Each servo carries the brand's name on top of its case, beside the output.
- Surface: flat moulded glass-filled nylon, about 16.7 × 16.7 mm clear of rounded edges and of the output's turret.
- It is handled with greasy fingers, and must stay on and readable from −10 to 50 °C.
- It must not lift at the edges when the servo rubs about in a parts box.
- It is applied by hand at the end of assembly: 100,000 a year.

Self-adhesive PET film suits a surface that sees grease and 50 °C, since it doesn't soak up grease as paper would. It is kiss-cut on its backing with a steel-rule die, ready to peel.

The label is 15.2 × 9.9 mm. Across the case that leaves about 0.8 mm of flat on each side, enough for placing by hand without an edge hanging over the rounding, where it would start to peel. The film is 0.1 mm thick, so little stands proud to catch on other things. The corners are rounded to 1 mm, because a sharp corner lifts first. A radius of 0.3 mm would be too little: it is still nearly sharp, and the die's steel rule, about 0.7 mm thick, can't be bent that tightly.

CAD program (build123d, mm):

```python
"""Label."""

from build123d import *

label_w = 15.2
label_l = 9.9
label_t = 0.1
label_r = 1.0

with BuildPart() as label:
    with BuildSketch():
        RectangleRounded(label_w, label_l, label_r)
    extrude(amount=label_t)

result = label.part
```
